- Seals the hinged flap of a busbar outlet against dust and water jets, IP55. The flap is opened now and then for years, and the seal must recover each time.
- Sizes in mm, all centred on the outlet.
- Flap: the seal stays in it when it opens. The flat inside of its roof is 52 x 111.1.
- Rim that it closes on: a rectangular ring, 47.2 x 109.8 outside and 44.6 x 107.2 inside at its top.
- Gap from roof to rim with the flap shut: 1.5.
- The flap is a thin moulding held at its hinge and two catches, so it bows slightly between them. Closing force should stay near 20 N.
- Inside the ring, contacts must pass with the flap open; nothing may be left on the rim.
- Indoors, about 55 °C; 80,000 pieces a year.

A thin flap cannot press hard or evenly, so the seal must be soft and have squeeze to spare. I use closed-cell EPDM foam, self-adhesive so that it stays in the flap, and cut it as a frame on a steel-rule die.

At 2.5 mm thick it is pressed 1 mm, or 40%, in the 1.5 mm gap. Where the flap bows, part of that millimetre is lost and the rest still seals. Foam 2 mm thick would have only 0.5 mm to lose.

The rim's top is about 400 mm², so at 0.05 MPa the foam pushes back with 400 x 0.05 = 20 N, as asked.

The frame is 49 x 111 mm outside, which just fits the length of the roof, with an eye of 41 x 103 mm. Its band is 4 mm wide against a rim of 1.3 mm. The rim therefore lands fully on foam, with at least 0.6 mm over on its outer side and 1.8 mm on its inner side, despite play in the hinge and hand placing.

The part in CadQuery (millimetres):

```python
"""Flap seal. The origin lies 5 mm below the outlet's centre, which is at y = OUTLET_UP."""

import cadquery as cq

OUTLET_UP = 5
CUT_R = 1
RIM_R = 3
FLAP_SEAL, FLAP_SEAL_EYE, FLAP_SEAL_T = (49, 111), (41, 103), 2.5

MIDDLE = (0, OUTLET_UP)

eye = (
    cq.Workplane("XY")
    .center(*MIDDLE)
    .rect(*FLAP_SEAL_EYE)
    .extrude(FLAP_SEAL_T)
    .edges("|Z")
    .fillet(CUT_R)
)

result = (
    cq.Workplane("XY")
    .center(*MIDDLE)
    .rect(*FLAP_SEAL)
    .extrude(FLAP_SEAL_T)
    .edges("|Z")
    .fillet(RIM_R)
    .cut(eye)
)
```
